This reducer lets a grinding wheel with a 25.5 mm bore, 19.05 mm long, run on a plain 19.05 mm spindle. All diameters share the spindle axis. Without the spindle, the same hole must hold a smaller plastic reducer, 18 mm long and 19.28 mm over its three ribs, by a light press. Users push the part into the brittle ceramic bore by thumb, with under 100 N, and it must stay there while the wheel is handled. It carries the wheel's 7 N weight until flanges clamp the wheel; they then take all drive, and must never bear on this part. Tools may only open and close in a straight line. Make 50,000 a year for dry, dusty workshops.

Fitting by thumb into a brittle bore calls for a soft material and little contact. The sleeve is polypropylene, and only three ribs touch the wheel. They measure 25.57 mm over their tips, a squeeze of 0.07 mm on the diameter, and their ends are chamfered to lead in. The wall between them stays at least 0.2 mm clear of the bore.

The hole is 19.18 mm, 0.13 mm over the spindle, because squeezing the ribs closes part of that play. It also grips the smaller reducer's ribs by 0.1 mm.

At 18 mm long, the sleeve fits wholly inside the wheel, away from the flanges.

It is injection moulded, with the mould parting at mid-length. The outside wall and the hole have 1 degree of draft towards both ends, leaving a straight 3 mm land in the middle of the hole. The land centres but lets the wheel rock slightly until it is clamped. A flat 0.35 mm deep keeps the gate scar off the wheel's bore.

CAD program (build123d, mm):

```python
"""Large bushing."""

from math import radians, tan
from build123d import *

INCH = 25.4
ARBOR_D = 1 * INCH  # the grinder's plain arbor, ANSI B7.1
BORE_PLAY = 0.1  # ANSI B7.1 has the bore over size, so that a warm arbor can't crack it
BORE_D = ARBOR_D + BORE_PLAY
LARGE_SPINDLE_D = 3 / 4 * INCH  # the plain spindles of bench grinders, ANSI B7.1
BUSHING_L = 18  # shorter than the bore, so that the flanges never bear on it
BUSHING_PLAY = 0.13  # over the spindle; the ribs' grip closes part of it
BUSHING_GAP = 0.2  # a side, so that the wall stays clear of the seat
GATE_FLAT = 0.35  # deep, so that the gate scar stays clear of it too
LAND = 3  # the straight middle of the bore, which fits the spindle
DRAFT = 1  # from the middle to both ends
LEAD_IN = 0.3
RIBS = 3
RIB_D, RIB_L, RIB_LEAD_IN = 1, 12, 0.4
WHEEL_GRIP = 0.07
seat_d = BORE_D
spindle_d = LARGE_SPINDLE_D
grip = WHEEL_GRIP

seat_r, bore_r = seat_d / 2, (spindle_d + BUSHING_PLAY) / 2
wall_r, end, slope = seat_r - BUSHING_GAP, BUSHING_L / 2, tan(radians(DRAFT))
flat_x = wall_r - GATE_FLAT
with BuildPart() as sleeve:
    with BuildSketch(Plane.XZ) as wall:
        Polygon((bore_r, 0), (wall_r, 0), (wall_r - slope * end, end),
                (bore_r + slope * (end - LAND / 2), end), (bore_r, LAND / 2), align=None)
        chamfer(wall.vertices().group_by(Axis.Y)[-1], LEAD_IN)
        mirror(about=Plane.XZ)
    revolve(axis=Axis.Z)
    with BuildSketch(Plane.XZ):
        Polygon((flat_x, 0), (seat_r, 0), (seat_r, end), (flat_x - slope * end, end), align=None)
        mirror(about=Plane.XZ)
    extrude(amount=seat_r, both=True, mode=Mode.SUBTRACT)
    with BuildPart() as ribs:
        with PolarLocations(seat_r + (grip - RIB_D) / 2, RIBS, start_angle=90):
            Cylinder(RIB_D / 2, RIB_L)
        chamfer(ribs.edges().filter_by(GeomType.CIRCLE), RIB_LEAD_IN)

result = sleeve.part
```
